A turning gate meters seed from a drone's tank. Angles are about its own axis, with the gate shut at 0° and fully open at 45°.

- It turns on a plain hub of 34.8 mm diameter, in a space 5.1 mm high between a soft seal above and a thrust washer below. It must never bind there.
- The seal has four openings, from radius 22 to 38 mm, each 36° wide and centred on 45°, 135°, 225° and 315°. Open, the gate frees them fully; shut, it covers them.
- A 23-tooth pinion of module 2 and 20° pressure angle, 69 mm from the axis, must turn the gate by half the pinion's angle. Its servo stalls at 2 N m.
- Free-flowing grains up to 3 mm; fertiliser dust; washing.
- 20 a year.

Half the pinion's angle at 69 mm means 46 teeth of module 2. I cut them straight into the gate's rim, so gate and gear are one piece, 96 mm across.

At stall the teeth carry 2 N m / 23 mm = 87 N. Over a 4.8 mm face that is about 23 MPa at the root, which copolyester stands. It also doesn't crack in fertiliser, as many clear plastics do.

Sheet thickness varies too much for a 5.1 mm space. The 5 mm sheet is therefore faced to 4.8 mm, which leaves 0.3 mm of end play. Windows, bore and tip circle are then milled and the teeth hobbed.

Four windows match the seal's openings, with 3.2 mm corners for the cutter. The 54° of solid plate between them covers a 36° opening with 9° to spare on each side. The 35 mm bore runs 0.2 mm loose on the hub, and 4.5 mm of plate remains between it and the windows.

The model, in CadQuery:

```python
"""Shutter."""

import math
import cadquery as cq

LEAD_IN = 0.5
MODULE = 2
SHUTTER_TEETH = 46
BACKLASH = 0.15
WINDOW_ANGLE = 36
WINDOW_IN = 22
WINDOW_OUT = 38
WINDOW_ROUND = 3.2
SHUTTER_T = 4.8
HUB_D = 35


def polar(radius, angle):
    """x and y of a point at that radius along a direction."""
    return radius * math.cos(math.radians(angle)), radius * math.sin(math.radians(angle))


def gate_window(angle=WINDOW_ANGLE):
    """One metering window, about +x."""
    return (
        cq.Workplane("XY")
        .moveTo(*polar(WINDOW_IN, -angle / 2))
        .lineTo(*polar(WINDOW_OUT, -angle / 2))
        .threePointArc((WINDOW_OUT, 0), polar(WINDOW_OUT, angle / 2))
        .lineTo(*polar(WINDOW_IN, angle / 2))
        .threePointArc((WINDOW_IN, 0), polar(WINDOW_IN, -angle / 2))
        .close()
        .extrude(SHUTTER_T)
        .edges("|Z")
        .fillet(WINDOW_ROUND)
    )


def tip_radius(teeth):
    return MODULE * (teeth + 2) / 2


def spur_gear(teeth):
    """Involute outline, 20 degrees, with a tooth on +x."""
    pressure, pitch_r = math.radians(20), MODULE * teeth / 2
    base, root, tip = pitch_r * math.cos(pressure), pitch_r - 1.25 * MODULE, tip_radius(teeth)

    def half_angle(r):
        roll = math.acos(min(base / r, 1))
        return math.degrees((math.pi * MODULE / 2 - BACKLASH) / (2 * pitch_r) + math.tan(pressure) - pressure - math.tan(roll) + roll)

    radii = [root + (tip - root) * k / 5 for k in range(6)]
    step = 360 / teeth
    gear = cq.Workplane("XY").moveTo(*polar(root, -half_angle(root)))
    for k in range(teeth):
        mid = k * step
        gear = (
            gear.spline([polar(r, mid - half_angle(r)) for r in radii[1:]], includeCurrent=True)
            .threePointArc(polar(tip, mid), polar(tip, mid + half_angle(tip)))
            .spline([polar(r, mid + half_angle(r)) for r in radii[-2::-1]], includeCurrent=True)
            .threePointArc(polar(root, mid + step / 2), polar(root, mid + step - half_angle(root)))
        )
    return gear.close()


shutter = spur_gear(SHUTTER_TEETH).extrude(SHUTTER_T)

window = gate_window()
for turn in (0, 90, 180, 270):
    shutter = shutter.cut(window.rotate((0, 0, 0), (0, 0, 1), turn))

shutter = (
    shutter.faces(">Z")
    .workplane(origin=(0, 0, SHUTTER_T))
    .hole(HUB_D)
    .faces(">Z")
    .edges(cq.selectors.NearestToPointSelector((0, 0, SHUTTER_T)))
    .chamfer(LEAD_IN)
)

result = shutter
```
